Design the forearm housing of a cobot; we make 200 a year. It holds two identical joint units whose axes cross at right angles, and leads run between them inside.

The first unit's axis is the x axis. Its output face is at x = 130 and looks toward -x. The second's axis runs along y at x = 535; its face is at y = 66 and looks toward -y. The links screwed to these faces turn with them, so the housing ends 0.5 mm short of each. Each unit slides in from its face: 112 mm diameter for 33 mm, then 88 mm, about 130 mm deep in all. It is held by six M4 screws on a 101 mm circle, every 60° from 30°, and a 4 mm dowel at 45° on the same circle, and sheds its heat into the housing. The angles run anticlockwise from -z as one looks at the output face.

A wrist of 68.5 mm radius, flat at y = 66 where it is screwed to the second unit, turns about (535, 0, 0). Its barrel, 131 mm across, folds back 120° each way, so the housing must pass beside it. A cap 128 mm across closes the far end at y = 174.

Bending reaches 230 N·m, twist 100 N·m. Cleanroom, painted.

The housing has to start on the x axis and end beside it, hollow all the way. That bent tube is a natural sand casting: A356, cast lying round one core. The core is held at the three openings that the units and the cap need anyway.

From a round section of about 140 mm at the first unit, the tube swings to +y and ends in a barrel of 128 mm across the second axis. The wrist can fold past it.

Walls are 5 mm, save round the seats: at least 13 mm at the first unit and 7 mm at the second, which the foundry must feed. At mid-length, 230 N·m gives roughly 230,000 / 58,000 = 4 MPa, so sound casting and stiffness set the wall, not strength.

Only the mating places are machined. Each seat is a 112 mm bore, 33 mm deep from the unit's output face (32.5 mm from the casting's end), down to a ledge with six M4 threads and the dowel's hole. The ledge also takes the unit's heat. The second unit is longer than the barrel, so that end stays open under the cap, with three cast bosses tapped M4 on a 110 mm circle.

CAD program (build123d, mm):

```python
"""Forearm."""

import math
from bisect import bisect
from collections import namedtuple
from functools import cache
from itertools import accumulate
from types import SimpleNamespace
from build123d import *

SEAM = 0.5
FOREARM = 535
A4_FACE = 130
A5_FACE = 66
WALL = 5
FOREARM_BOSS_R = 6.5
FOREARM_STATIONS = [(A4_FACE - 6, -69.5, 69.5, 69.5, 2), (170, -71.5, 71.5, 71.5, 2), (215, -70, 73, 71, 2), (273, -56, 82, 66, 2), (330, -24, 106, 61.5, 2), (385, 24, 138, 60.5, 2.1), (440, 61, 162, 60, 2.3), (490, 72, 169, 57, 2.5), (FOREARM, 76, 168, 48, 2.5)]
FOREARM_ROWS = [(x, y0, y1, -half, half, n, 0) for x, y0, y1, half, n in FOREARM_STATIONS]
FOREARM_END_R = 64
FOREARM_CAP_Y = 174
FOREARM_CAP_CIRCLE = 110


def cartridge(**sizes):
    """One size of joint. Depths count from the output face into the link that holds it."""
    c = SimpleNamespace(**sizes)
    c.roller_end = SEAL_LAND + c.roller[2]
    c.housing_end = c.roller_end + 2
    c.sensor_back = c.housing_end + SENSOR_FLANGE
    c.ledge = c.sensor_back + SUPPORT_FLANGE
    c.tie_seat = c.ledge - TIE_SCREW - 0.5
    c.flange_end, c.cup_start = c.roller_end - DISC_SPIGOT, c.roller_end + DISC_RIM
    c.boss = c.cup_circle + HEAD[c.cup_m] + 1
    c.gear_end = c.cup_start + c.gear_length
    c.spline_start = c.gear_end - c.spline[1]
    c.sensor_floor = c.spline_start - c.floor
    c.cage = c.spline[0] + 3
    c.gauge = (c.sensor_back + 2 + c.sensor_floor) / 2
    c.gauge_r = c.tube[0] / 2 - c.gauge_hole / 2 - 0.2
    c.bearing_start = c.gear_end + 1.5
    c.bearing_end = c.bearing_start + c.big[3]
    c.hub_end = c.bearing_end - 2
    c.stack_start = c.gear_end + 18
    c.stack_end = c.stack_start + c.stack
    c.brake_start = c.stack_end + 6
    c.brake_end = c.brake_start + c.brake
    c.rear = c.brake_end + REAR_FLANGE
    c.board = c.rear + SPACER
    c.ledge_r, c.ledge_end = c.tube[1] / 2 + 0.5, c.ledge + c.ledge_t
    c.support_circle, c.brake_circle, c.barrel, c.board_d = c.stator + 7, c.stator - 13, c.stator + 15, c.stator + 17
    c.gauge_mouth = min(c.board_d / 2 - 1, c.gauge_r - 4.3)
    c.bolt_angles = [angle for angle in range(30, 360, c.bolt_step) if angle != 180]  # 0 and 180 are left for a dowel and screws inside the unit; the housing's dowel is at CLOCK_ANGLE
    c.rim_circle = c.roller[0] - 2 * c.rim_m - 2
    return c


PITCH = {2.5: 0.45, 3: 0.5, 4: 0.7, 5: 0.8, 6: 1, 8: 1.25, 10: 1.5, 12: 1.75}
CLEAR = {2.5: 2.9, 3: 3.4, 4: 4.5, 5: 5.5, 6: 6.6, 8: 9, 10: 11}  # ISO 273 medium
HEAD = {2.5: 4.5, 3: 5.5, 4: 7, 5: 8.5, 6: 10, 8: 13, 10: 16}  # ISO 4762
SEAL_LAND = 8
REAR_FLANGE = 4
SPACER = 10
TIE_SCREW = 25
SENSOR_FLANGE = 4
SUPPORT_FLANGE = 6
CLOCK_PIN = 16
CLOCK_ANGLE = 45
DISC_SPIGOT = 2
DISC_RIM = 3
SMALL = cartridge(name="small", roller=(60, 90, 13), seal=(68, 82), outer=112, circle=101, m=4, mount_screw=35, mount_seat=6, tube=(81, 88), ledge_t=15, out_circle=48, out_m=5, out_screw=16, bolt_step=60, rim_m=4, web=8, spigot=34, pin=4,
                  shaft=(11, 15), gear=20, cup=51, gear_length=34, cup_circle=24, cup_m=4, cup_boss=4, cup_screw=16, spline=(70, 12), spline_circle=62, spline_m=3, spline_screw=12, wave=12,
                  cage_wall=1.5, window=43, floor=4, gauge_hole=4, lead_r=31.5,
                  big=("6806", 30, 42, 7), small=("6802", 15, 24, 5), hub_circle=23.5, hub_m=2.5, stator=69, stack=10, rotor=(42, 50), sleeve=(29, 35), brake=12,
                  motor="48 V 0.7 Nm 4400 rpm 0.32 kW, 0.084 Nm/A", amps=16, holding=1, grams=dict(roller=300, gear=280, motor=220, brake=170))
UP, DOWN, EAST, WEST, NORTH, SOUTH = (0, 0, 1), (0, 0, -1), (1, 0, 0), (-1, 0, 0), (0, 1, 0), (0, -1, 0)
ABOUT_X, ABOUT_Y = Plane((0, 0, 0), NORTH, DOWN), Plane.XY  # for profiles of (radius, length) about those axes
DRILL_POINT = math.tan(math.radians(20))


def polar(r, angle, z=0.0):
    return (r * math.cos(math.radians(angle)), r * math.sin(math.radians(angle)), z)


def bolt_circle(d, count, z, first=0):
    return [polar(d / 2, first + k * 360 / count, z) for k in range(count)]


def at_angles(d, angles, z):
    return [polar(d / 2, angle, z) for angle in angles]


def corners(points):
    """A closed outline as (point, None) or (point, middle of the arc that leads to it). A third number rounds a corner, or chamfers it if negative."""
    out = []
    for before, here, after in zip(points[-1:] + points[:-1], points, points[1:] + points[:1]):
        p, size = Vector(here[:2]), here[2] if len(here) > 2 else 0
        a, b = (Vector(before[:2]) - p).normalized(), (Vector(after[:2]) - p).normalized()
        half = math.radians(a.get_angle(b)) / 2
        if size > 0:
            run = size / math.tan(half)
            out += [(p + a * run, None), (p + b * run, p + (a + b).normalized() * (size / math.sin(half) - size))]
        else:
            out += [(p - a * size, None), (p - b * size, None)] if size else [(p, None)]
    return out


def outline(points, plane=Plane.XY):
    path = corners(list(points))
    edges = [Edge.make_line(a, b) if mid is None else Edge.make_three_point_arc(a, mid, b) for (a, _), (b, mid) in zip(path[-1:] + path[:-1], path) if (a - b).length > 1e-6]
    return plane * Face(Wire(edges))


def spun(profile, axis):
    return Solid.revolve(outline(profile, {"x": ABOUT_X, "y": ABOUT_Y, "z": Plane.XZ}[axis]), 360, {"x": Axis.X, "y": Axis.Y, "z": Axis.Z}[axis])


def ring(bore, d, low, high, edge=0):
    return [(bore / 2, low, -edge * bool(bore)), (d / 2, low, -edge), (d / 2, high, -edge), (bore / 2, high, -edge * bool(bore))]


def deep(profile):
    """A cartridge's profile of (diameter, depth) as (radius, z)."""
    return [(d / 2, -t, *rest) for d, t, *rest in profile]


def rod(at, way, d, length, taper=0):
    plane = Plane(at, z_dir=way)
    return Solid.make_cone(d / 2, d / 2 - length * math.tan(math.radians(taper)), length, plane) if taper else Solid.make_cylinder(d / 2, length, plane)


Bore = namedtuple("Bore", "kind at way d depth blind head over", defaults=(False, 0, 0))


def tapped(at, way, m, depth, blind=False):
    """Through a wall of that depth, or blind for a screw that goes in so far."""
    return Bore("tapped", Vector(at), Vector(way), m, round(depth + (1.5 * PITCH[m] + 0.3) * blind, 1), blind)


def reamed(at, way, d, depth, blind=False):
    return Bore("reamed", Vector(at), Vector(way), d, depth, blind)


def core_drill(hole):
    """Diameter and full depth of the drill that goes first."""
    if hole.kind == "tapped":
        return round((hole.d - PITCH[hole.d]) * 20 + 0.4) / 20, hole.depth + (1.5 * PITCH[hole.d] + 0.2) * hole.blind
    if "reamed" in hole.kind:
        return hole.d - 0.2, hole.depth + (hole.blind and hole.kind == "reamed")
    return (hole.d if hole.kind in ("plain", "sunk") else CLEAR[hole.d]), hole.depth


def hole_solid(hole):
    core, depth = core_drill(hole)
    if hole.kind == "counterbored":
        steps = [(HEAD[hole.d] / 2 + 0.5, 0), (HEAD[hole.d] / 2 + 0.5, hole.head), (core / 2, hole.head), (core / 2, depth)]
    elif hole.kind == "countersunk":
        steps = [(1.12 * hole.d + 0.1, 0), (core / 2, 1.12 * hole.d + 0.1 - core / 2), (core / 2, depth)]
    else:
        steps = [(hole.d / 2, 0), (hole.d / 2, hole.depth), *([(core / 2, hole.depth), (core / 2, depth)] if depth > hole.depth else [])]
    return Plane(hole.at, z_dir=hole.way) * spun([(0, 0), *steps, (0, depth + hole.blind * core / 2 * DRILL_POINT)], "z")


def drill(holes):
    add([hole_solid(hole) for hole in holes], mode=Mode.SUBTRACT)


def section(x, y0, y1, z0, z1, n, mid, slope, side):
    """The outline across X at x: y0 to y1 wide at height mid, z0 to z1 high. n: 2 an ellipse, 3 full. Both halves lean in from mid by slope, the draft."""
    y, half, edges = (y0 + y1) / 2, (y1 - y0) / 2, []
    for high, power in zip((z1 - mid, z0 - mid), n):
        lean = min(slope * abs(high), 0.6 * half)
        turns = [k * math.pi / 400 for k in range(401)]
        rise = [abs(math.sin(t)) ** (2 / power) if 0 < k < 400 else 0 for k, t in enumerate(turns)]
        fine = [Vector(x, y + (half - lean * r) * math.copysign(abs(math.cos(t)) ** (2 / power), math.cos(t)), mid + high * r) for t, r in zip(turns, rise)]
        run = [0, *accumulate((b - a).length for a, b in zip(fine, fine[1:]))]
        spots = [(bisect(run, s := run[-1] * k / 12) - 1, s) for k in range(1, 12)]
        points = [fine[0], *(fine[i] + (fine[i + 1] - fine[i]) * ((s - run[i]) / (run[i + 1] - run[i])) for i, s in spots), fine[-1]]
        ways = [Vector(0, -lean, way * high).normalized() * (run[-1] / 12) for way in (1, -1)]
        edges.append(Edge.make_spline(points, ways, parameters=list(range(13)), scale=False))
    return Wire([edges[side < 0], Edge.make_line((x, y0, mid), (x, y1, mid))] if side else edges)


def domed(row, depth):
    """Rows that close an end over that depth."""
    x, y0, y1, z0, z1, n, mid = row
    y = (y0 + y1) / 2
    return [(x + depth * (1 - math.sqrt(1 - f * f)), y + (y0 - y) * f, y + (y1 - y) * f, mid + (z0 - mid) * f, mid + (z1 - mid) * f, n, mid) for f in (0.12, 0.2, 0.3, 0.4, 0.5, 0.6, 0.7, 0.8, 0.87, 0.93, 0.97, 0.99, 1)]


def even(rows):
    """Rows at even steps, on curves that pass through the given ones and never overshoot them."""
    flat = [(*r[:5], *(r[5] if isinstance(r[5], tuple) else (r[5], r[5])), r[6]) for r in rows]
    steps = [math.hypot(b[0] - a[0], max(abs(v - u) for u, v in zip(a[1:5], b[1:5]))) for a, b in zip(flat, flat[1:])]
    rates = [[(v - u) / h for u, v in zip(a, b)] for a, b, h in zip(flat, flat[1:], steps)]
    slopes = [rates[0], *([2 * p * q / (p + q) if p * q > 0 else 0 for p, q in zip(a, b)] for a, b in zip(rates, rates[1:])), rates[-1]]
    out, count = [], min(max(round(sum(steps) / 15), 20), 40)
    for i in range(count):
        s, k = i * sum(steps) / (count - 1), 0
        while k < len(steps) - 1 and s > steps[k]:
            s, k = s - steps[k], k + 1
        t, h = s / steps[k], steps[k]
        r = [(1 + 2 * t) * (1 - t) ** 2 * a + t * (1 - t) ** 2 * h * p + t * t * (3 - 2 * t) * b + t * t * (t - 1) * h * q for a, b, p, q in zip(flat[k], flat[k + 1], slopes[k], slopes[k + 1])]
        out.append((*r[:5], (r[5], r[6]), r[7]))
    return out


def body(rows, wall=0.0, start=None, end=None, side=0, past=0, draft=1.5):
    """A smooth solid along X through the rows, or with wall the room inside it. side: 1 or -1 gives the half above or below the widest line, and so far past it."""
    if wall:
        slope = lambda k, i: (rows[min(k + 1, len(rows) - 1)][i] - rows[max(k - 1, 0)][i]) / (rows[min(k + 1, len(rows) - 1)][0] - rows[max(k - 1, 0)][0])
        rows = [(r[0], *(r[i] + wall * math.hypot(1, slope(k, i)) * (1 if i % 2 else -1) for i in range(1, 5)), *r[5:]) for k, r in enumerate(rows)]
    for way, how in ((1, start), (-1, end)):
        first, *rest = rows[::way]
        if how:
            rows = (domed((first[0] + way * wall, *first[1:]), way * (how[0] - wall)) + rest)[::way]
    rows = [(*r[:6], r[6] - side * (past + bool(wall))) for r in even(rows)]
    near = [(rows[max(k - 1, 0)], rows[min(k + 1, len(rows) - 1)]) for k in range(len(rows))]
    steep = [min(math.hypot(1, max(abs(b[1] - a[1]), abs(b[2] - a[2])) / (b[0] - a[0])), 4) for a, b in near]
    return Solid.make_loft([section(*r, math.tan(math.radians(draft)) * s, side) for r, s in zip(rows, steep)])


def frame(at, z, x=None):
    return Location(Plane(at, x_dir=x, z_dir=z))


def point(place, at=(0, 0, 0)):
    return (place * Pos(*at)).position


def heading(place, way=UP):
    return point(place, way) - point(place)


def carried(place, holes):
    return [hole._replace(at=point(place, hole.at), way=heading(place, hole.way)) for hole in holes]


def seat_holes(c):
    """In the ledge that a cartridge is screwed to, in the cartridge's coordinates."""
    return [*(tapped(p, DOWN, c.m, c.mount_seat + c.mount_screw - c.ledge, True) for p in at_angles(c.circle, c.bolt_angles, -c.ledge)),
            reamed(clock_spot(c, c.ledge), DOWN, c.pin, c.housing_end + CLOCK_PIN + 1 - c.ledge, True)]


def clock_spot(c, depth):
    """The place, at that depth, of the dowel that clocks the unit in the housing."""
    return polar(c.circle / 2, CLOCK_ANGLE, -depth)


def seat(c, place):
    """Bores the seat and the ledge for a cartridge, and taps its holes."""
    add(place * spun(deep([(0, -5), (c.outer + 1, -5), (c.outer + 1, SEAM), (c.outer, SEAM + 0.5), (c.outer, c.ledge), (2 * c.ledge_r, c.ledge), (2 * c.ledge_r, c.ledge_end + 6), (0, c.ledge_end + 6)]), "z"), mode=Mode.SUBTRACT)
    drill(carried(place, seat_holes(c)))


FOREARM_SEATS = [frame((A4_FACE, 0, 0), WEST, DOWN), frame((FOREARM, A5_FACE, 0), SOUTH, DOWN)]
FOREARM_CAP = frame((FOREARM, FOREARM_CAP_Y, 0), NORTH, EAST)
FOREARM_CAP_SPOTS = bolt_circle(FOREARM_CAP_CIRCLE, 3, 0)
FOREARM_HOLES = carried(FOREARM_CAP, [tapped(p, DOWN, 4, 7, True) for p in FOREARM_CAP_SPOTS])


@cache
def forearm_skin(stock=0):
    return body(FOREARM_ROWS) + Pos(FOREARM, 0, 0) * spun(ring(0, 2 * FOREARM_END_R, A5_FACE + SEAM - stock, FOREARM_CAP_Y + stock), "y")


def forearm_room(bore):
    c, r = SMALL, FOREARM_END_R - WALL
    collar = lambda big: spun(deep([(0, -20), (2 * big, -20), (2 * big, c.ledge_end + (big - bore) * 0.6), (2 * bore, c.ledge_end), (0, c.ledge_end)]), "z")
    tube = body(FOREARM_ROWS, WALL).cut(FOREARM_SEATS[0] * collar(80), FOREARM_SEATS[1] * spun(deep(ring(0, 4 * FOREARM_END_R - 4, -20, c.ledge_end + 3)), "z"))
    barrel = spun(deep([(0, -8), (2 * bore, -8), (2 * bore, c.ledge_end), (2 * r, c.ledge_end + 8, 4), (2 * r, FOREARM_CAP_Y - A5_FACE + 8), (0, FOREARM_CAP_Y - A5_FACE + 8)]), "z")
    bosses = [FOREARM_CAP * Pos(*p) * spun([(0, -24), (FOREARM_BOSS_R, -14), (FOREARM_BOSS_R, 9), (0, 9)], "z") for p in FOREARM_CAP_SPOTS]
    return tube.fuse(FOREARM_SEATS[0] * rod((0, 0, 8), DOWN, 2 * bore - 0.5, c.ledge_end + 12), FOREARM_SEATS[1] * barrel).cut(*bosses)


with BuildPart() as part:
    add(forearm_skin())
    split(bisect_by=Plane.YZ.offset(A4_FACE + SEAM))
    add(forearm_room(SMALL.ledge_r - 2), mode=Mode.SUBTRACT)
    for place in FOREARM_SEATS:
        seat(SMALL, place)
    drill(FOREARM_HOLES)

result = part.part
```
